- Role: the standard male coupling on top of a prosthetic knee, to which the socket is attached and aligned.
- Datum: top face of the aluminium knee head, z = 0. The face is 54.8 mm wide and about 37 mm deep.
- Head: 18 mm locating bore, 3.5 mm deep; M5 threads at x = ±21, y = ±10, 12.5 mm deep.
- Coupling form, set by the trade: 16 mm square at the top, 10 mm high, faces undercut by 14°, on a dome of 22 mm radius. The mating receiver seats on the dome out to 33 mm diameter and tilts 7°.
- The coupling must stay square to the knee.
- Loads: 2,000 N down, 100 Nm of bending fore and aft, at each step.
- Rain, sweat, −10 to 60 °C.
- 800 a year.

Set screws bite on the four faces, and the neck under them is small, so this has to be steel or titanium. Steel is cheaper: I use 420 bar, quenched and tempered to about 600 MPa yield. Dome, pilot and flange are turned, then the faces and the flange's outline are milled.

The faces meet their shoulder in a 2 mm radius. There the neck is 12.1 mm square, with a section modulus of 292 mm³. If it carried 100 Nm alone it would see 342 MPa; the dome shares the moment. Fatigue remains to be tested.

A flange 54.4 × 35 mm and 5 mm thick covers the head and holds the part square. A pilot 3 mm high centres it. Four countersunk M5 screws lie 23.3 mm from the axis, so their heads just clear the 34 mm dome. Bending loads the worst pair with about 1.7 kN each.

A 14 mm hollow from below takes out idle weight.

The model, in build123d:

```python
"""Knee pyramid. Its pilot centres it on the head, and four screws hold it square to the knee.
Here z = 0 is the foot of the 10 mm high pyramid, 12.37 mm above the head's top face."""

import math
from build123d import *

DOWN = (0, 0, -1)
SIDES = (-1, 1)  # either side of the middle, along x or y
BASE = (Align.CENTER, Align.CENTER, Align.MIN)
CLEAR = {1.6: 1.8, 2.5: 2.9, 3: 3.4, 4: 4.5, 5: 5.5, 6: 6.6}  # ISO 273 medium
PYRAMID_TOP, PYRAMID_H, PYRAMID_ANGLE, POST_D = 16, 10, 14, 21
ROOT_R, ROOT_CORNER = 2, 0.4  # each face runs in a radius into a shoulder that is square to it; the height at which the two would meet
DOME_R, DOME_D, DOME_RIM = 22, 34, 2


def dome_z(d):
    """Height of the dome at a diameter."""
    return math.sqrt(DOME_R**2 - d**2 / 4) - math.sqrt(DOME_R**2 - POST_D**2 / 4)


def pyramid_half(z):
    return PYRAMID_TOP / 2 - (PYRAMID_H - z) * math.tan(math.radians(PYRAMID_ANGLE))


DOME_FOOT = dome_z(DOME_D) - DOME_RIM
SADDLE_W, SADDLE_DEPTH, SADDLE_T, SADDLE_R = 54.4, 35, 5, 5  # the pyramid's flange on the head
SADDLE_PILOT_D, SADDLE_PILOT_H, SADDLE_HOLLOW_D, SADDLE_HOLLOW = 18, 3, 14, 10
SADDLE_SCREW = 5
SADDLE_SCREWS = [(s * 21, t * 10) for s in SIDES for t in SIDES]


def outline(points):
    """A face through corners (x, y), or (x, y, radius) if rounded; a number between two corners bows that side to this radius."""
    corners, bows = [], {}
    for p in points:
        if isinstance(p, tuple):
            corners.append(p)
        else:
            bows[len(corners) - 1] = p
    ends = []
    for before, here, after in zip(corners[-1:] + corners, corners, corners[1:] + corners[:1]):
        at = Vector(*here[:2])
        if len(here) == 2:
            ends.append((at, None, at))
            continue
        a, b = (Vector(*before[:2]) - at).normalized(), (Vector(*after[:2]) - at).normalized()
        half = math.acos(a.dot(b)) / 2
        run = here[2] / math.tan(half)
        ends.append((at + a * run, at + (a + b).normalized() * (here[2] / math.sin(half) - here[2]), at + b * run))
    edges = []
    for k, (enter, crown, leave) in enumerate(ends):
        if crown is not None:
            edges.append(Edge.make_three_point_arc(enter, crown, leave))
        side = ends[(k + 1) % len(ends)][0] - leave
        if k in bows:
            rise = math.copysign(abs(bows[k]) - math.sqrt(bows[k] ** 2 - side.length**2 / 4), bows[k])
            edges.append(Edge.make_three_point_arc(leave, leave + side / 2 + Vector(side.Y, -side.X).normalized() * rise, leave + side))
        elif side.length > 1e-6:
            edges.append(Edge.make_line(leave, leave + side))
    face = Face(Wire(edges))
    return face if face.normal_at().Z > 0 else -face


def both_sides(half):
    """The corners of a symmetric outline from those of its +x half."""
    return [*half, *[(-p[0], *p[1:]) for p in half[::-1]]]


def turn(profile, mode=Mode.ADD):
    """Revolves a profile of (radius, z) about z."""
    revolve(Plane.XZ * outline(profile), Axis.Z, mode=mode)


def hole(places, along, d, depth, lead=0):
    with Locations(*[Plane(at, z_dir=along) for at in places]):
        Cylinder(d / 2, depth, align=BASE, mode=Mode.SUBTRACT)
        if lead:
            Cone(d / 2 + lead, d / 2, lead, align=BASE, mode=Mode.SUBTRACT)


def countersunk(places, along, d, depth):
    """For an ISO 10642 screw."""
    hole(places, along, CLEAR[d], depth, lead=1.12 * d - CLEAR[d] / 2)


def pyramid_profile():
    """From the dome's foot up to the axis."""
    return [(DOME_D / 2, DOME_FOOT), (DOME_D / 2, dome_z(DOME_D)), DOME_R, (POST_D / 2, 0), (POST_D / 2, PYRAMID_H), (0, PYRAMID_H)]


def pyramid_faces():
    neck = pyramid_half(ROOT_CORNER)
    shoulder = ROOT_CORNER - (POST_D - neck) * math.tan(math.radians(PYRAMID_ANGLE))
    wedge = Plane.XZ * outline([(neck, ROOT_CORNER, ROOT_R), (POST_D, shoulder), (POST_D, PYRAMID_H), (pyramid_half(PYRAMID_H), PYRAMID_H)])
    for k in range(4):
        extrude(wedge.rotate(Axis.Z, 90 * k), POST_D, both=True, mode=Mode.SUBTRACT)


SADDLE = outline(both_sides([(SADDLE_W / 2, s * SADDLE_DEPTH / 2, SADDLE_R) for s in SIDES]))
SADDLE_REACH, SADDLE_Z = math.hypot(SADDLE_W / 2 - SADDLE_R, SADDLE_DEPTH / 2 - SADDLE_R) + SADDLE_R, DOME_FOOT - SADDLE_T
SADDLE_END, SADDLE_PILOT_R = SADDLE_Z - SADDLE_PILOT_H, SADDLE_PILOT_D / 2 - 0.03
KNEE_PYRAMID = [(0, SADDLE_END + SADDLE_HOLLOW), (SADDLE_HOLLOW_D / 2, SADDLE_END + SADDLE_HOLLOW), (SADDLE_HOLLOW_D / 2, SADDLE_END), (SADDLE_PILOT_R - 0.5, SADDLE_END),
                (SADDLE_PILOT_R, SADDLE_END + 0.5), (SADDLE_PILOT_R, SADDLE_Z), (SADDLE_REACH + 0.4, SADDLE_Z), (SADDLE_REACH + 0.4, DOME_FOOT), *pyramid_profile()]

with BuildPart() as pyramid:
    turn(KNEE_PYRAMID)
    pyramid_faces()
    extrude(SADDLE, -2 * SADDLE_END, both=True, mode=Mode.INTERSECT)
    countersunk([(x, y, DOME_FOOT) for x, y in SADDLE_SCREWS], DOWN, SADDLE_SCREW, SADDLE_T)

result = pyramid.part
```
